The moving jaw of a 2 t plate clamp turns on an 18 mm pin, which is the datum here, and presses steel plate of 0 to 30 mm and up to 250 HB against a fixed pad whose face is 54 mm to the left, centred 31 mm up. With the jaw closed, a 16 mm link pin 32 mm from the datum, at 50° above horizontal to the right, pulls with 21.5 kN along a line 29 mm from the datum; the links leave 22.5 mm between them, and a spring 21 mm across hooks on between them at 34 mm right and 41 mm up. The grip must be at least 1.2 times the 19.6 kN load, half of which drags down on the jaw, and plates of 500 kg must hold too, in a yearly run of 4,000 clamps.

Contact should stay near the pad's height at every thickness. An arc of 41 mm radius about a point 13 mm left of the pin and 32 mm above it does that: it touches the plate 30 to 35 mm above the pin. Closed, the grip is (21.5 kN × 29 mm + 9.8 kN × 54 mm)/32 mm = 36 kN, or 1.8 times the load.

Eleven teeth, 7.5° apart and 1.6 mm high, cover the arc. Their tips are R0.1, because a 500 kg plate presses them lightly. The roots are R2.1, for a 4 mm end mill.

The cam is forged in 16MnCr5, 20 mm thick, with 2 mm of stock on the toothed edge so that the teeth come out full width despite the draft. It is case hardened to 58 HRC and its bores are ground afterwards. A hollow beside the tail clears the spring's hook.

The model, in CadQuery:

```python
"""Cam."""

import math
import cadquery as cq


def polar(centre, radius, angle):
    return centre[0] + radius * math.cos(math.radians(angle)), centre[1] + radius * math.sin(math.radians(angle))


def bearing(start, end):
    return math.degrees(math.atan2(end[1] - start[1], end[0] - start[0]))


TAIL_ARM, TAIL_ANGLE = 32, 50  # the link pin in the cam's tail: the jaw grips with 1.8 x the load on thin plate, 1.44 x on 30 mm
DRAFT = 5
PIN_D = 18
CAM_T, HUB_R, TAIL_R, CAM_EDGE = 20, 16, 13, 1.5
GRIP_CENTRE, GRIP_R = (-13, 32), 41  # the toothed arc meets every plate within 6 of the pad's axis
TEETH, FIRST_TOOTH, TOOTH_STEP, TOOTH_H, TIP_ROUND = 11, 180, 7.5, 1.6, 0.1  # sharp tips, which bite into hard plate under a light load
ROOT_R = 2.1  # round roots for a 4 mm end mill
NOSE_R, NOSE_ANGLE, TOOTH_STOCK = 5, 169, 2
CAM_TAIL, NOSE_AT = polar((0, 0), TAIL_ARM, TAIL_ANGLE), polar(GRIP_CENTRE, GRIP_R - NOSE_R, NOSE_ANGLE)
CAM_BLANK = [(-49.4, 39, 6), (*GRIP_CENTRE, GRIP_R + TOOTH_STOCK), (-14.5, -15.2, -4), (0, 0, HUB_R),
             (*CAM_TAIL, TAIL_R), (3, 43, -12), (-22.5, 36, 5.5), (-33, 82.2, -40)]  # the hollow by the tail clears the spring's hook
LINK_PIN_D = 16


def belt(wheels):
    """A closed outline that runs anticlockwise round circles (x, y, radius) like a belt; a negative radius is a hollow."""
    runs = []
    for (*a, ra), (*b, rb) in zip(wheels, wheels[1:] + wheels[:1]):
        side = bearing(a, b) + math.degrees(math.asin((ra - rb) / math.dist(a, b))) - 90
        runs.append((polar(a, ra, side), polar(b, rb, side)))
    outline = cq.Workplane("XY").moveTo(*runs[0][0])
    for run, following in zip(runs, runs[1:] + runs[:1]):
        outline = outline.lineTo(*run[1]).tangentArcPoint(following[0], relative=False)
    return outline.close()


def cam_forging():
    return (
        belt(CAM_BLANK)
        .extrude(CAM_T / 2, taper=DRAFT)
        .faces(">Z").edges().fillet(CAM_EDGE)
        .mirror("XY", union=True)
    )


def tooth_outline():
    """Nose, teeth and run-out at the hub; the rest of the outline passes clear of the forging."""
    wheels = [(*NOSE_AT, NOSE_R)]
    for k in range(TEETH):
        angle = FIRST_TOOTH + k * TOOTH_STEP
        wheels.append((*polar(GRIP_CENTRE, GRIP_R - TOOTH_H + ROOT_R, angle - TOOTH_STEP / 2), -ROOT_R))
        wheels.append((*polar(GRIP_CENTRE, GRIP_R - TIP_ROUND, angle), TIP_ROUND))
    return belt(wheels + [(-18.4, -10.2, -3.5), (-4.8, -20, 10), (50, 0, 10), (30, 60, 10)])


result = (
    cam_forging()
    .intersect(tooth_outline().extrude(CAM_T, both=True))
    .faces(">Z").workplane(origin=(0, 0, 0))
    .hole(PIN_D)
    .pushPoints([CAM_TAIL])
    .hole(LINK_PIN_D)
)
```
